This part guides lamp light from a controller's display board to the touch panel, whose underside is 7 mm above the board. Stray light between symbols is not allowed. Origin: the middle of the controller's case, on the board's upper face.

Six seven-bar digits are centred at (±36, -24), (±18, -15.5) and (±6.7, -15.5). Their lamps lie at (0, 0), (0, ±5.3) and (±3.6, ±2.75) from each centre. Colon lamps: (0, -17.5), (0, -13.5). Icon lamps: (±51, -23), (13.5, -30.5), (5, -30.5), (-21, -30.5), (±18, 1).

Touch springs 8 mm across stand at (±51, -10.5) and (±36, -10.5) and reach the panel. The board has 2.4 mm locating holes at (-28, 0) and (44, 0). The part rises through a 115.2 x 42.2 mm window, corners R4.6, centred at (0, -15).

A 0.25 mm diffusing film lies on top: x ±55 from y = -34 to -16.5, and x ±26 on up to y = 4, all corners R2. Yearly: 20,000.

Black ABS stops light from leaking through the walls, and one moulding keeps all the symbols in line. It stands 6.7 mm high, which leaves 0.3 mm under the panel.

A top web of 114 x 41 mm and 1.5 mm thick ties everything together. Only the blocks round the lamps and two posts reach down to the board, which leaves space between them for other components.

Each digit bar has its own well, 3.7 x 1.5 mm, with about 1 mm of wall to the next. The icons have round wells of 4 mm. All wells narrow slightly upward, so they draw off one core.

The film sits in a recess of its own thickness with 0.3 mm of play round it. Symbols glow at the top instead of deep in a well, so they can be read from the side. Holes of 9.4 mm clear the springs, and two 2 mm pegs locate the mask on the board.

The model, in build123d:

```python
"""Light mask."""

from build123d import *

MASK_H = 6.7
MASK_WEB = 1.5
MASK_SIZE, MASK_Y, MASK_PEGS = (114, 41), -15, [(-28, 0), (44, 0)]
DIFFUSER_OUTLINE = [(55, -34), (55, -16.5), (26, -16.5), (26, 4), (-26, 4), (-26, -16.5), (-55, -16.5), (-55, -34)]
DIFFUSER_T, DIFFUSER_R, DIFFUSER_PLAY = 0.25, 2, 0.3
DIFFUSER_SEAT = MASK_H - DIFFUSER_T
DIGITS = [(36, -24), (18, -15.5), (6.7, -15.5), (-6.7, -15.5), (-18, -15.5), (-36, -24)]  # grip level, timer, stretch level
SEGMENTS = [(0, -5.3, 0), (-3.6, -2.75, 90), (-3.6, 2.75, 90), (0, 5.3, 0), (3.6, 2.75, 90), (3.6, -2.75, 90), (0, 0, 0)]  # a to g, as read from the +y side
COLON = [(0, -17.5), (0, -13.5)]
ICONS = [(51, -23), (13.5, -30.5), (5, -30.5), (-21, -30.5), (18, 1), (-18, 1), (-51, -23)]
LEVEL_KEYS = [(x, -10.5) for x in (51, 36, -36, -51)]
SPRING_D = 8


def diffuser_sheet(play=0.0):
    with BuildPart() as sheet:
        with BuildSketch():
            Polygon(*DIFFUSER_OUTLINE, align=None)
            fillet(vertices(), DIFFUSER_R)
            if play:
                offset(amount=play)
        extrude(amount=DIFFUSER_T)
    return sheet.part


top = Plane.XY.offset(MASK_H)
with BuildPart() as mask:
    with BuildSketch(top):
        with Locations((0, MASK_Y)):
            RectangleRounded(*MASK_SIZE, 4)
        with Locations(LEVEL_KEYS):
            Circle(SPRING_D / 2 + 0.7, mode=Mode.SUBTRACT)
    extrude(amount=-MASK_WEB)
    with BuildSketch(top):
        with Locations(DIGITS[0], DIGITS[-1]):
            Rectangle(11.4, 14.8)
        with Locations((0, DIGITS[1][1])):
            Rectangle(2 * DIGITS[1][0] + 11.4, 14.8)
        with Locations(ICONS):
            Circle(3.4)
        with Locations(MASK_PEGS):
            Circle(2)
    extrude(amount=-MASK_H, taper=0.7)
    with Locations(MASK_PEGS):
        Cylinder(1, 1.5, align=(Align.CENTER, Align.CENTER, Align.MAX))
    with BuildSketch():
        with Locations(DIGITS), Locations([Pos(x, y) * Rot(0, 0, angle) for x, y, angle in SEGMENTS]):
            Rectangle(3.7, 1.5)
        with Locations(COLON):
            Rectangle(1.5, 2.6)
        with Locations(ICONS):
            Circle(2)
    extrude(amount=MASK_H, taper=0.6, mode=Mode.SUBTRACT)
    with Locations((0, 0, DIFFUSER_SEAT)):
        add(diffuser_sheet(DIFFUSER_PLAY), mode=Mode.SUBTRACT)

result = mask.part
```
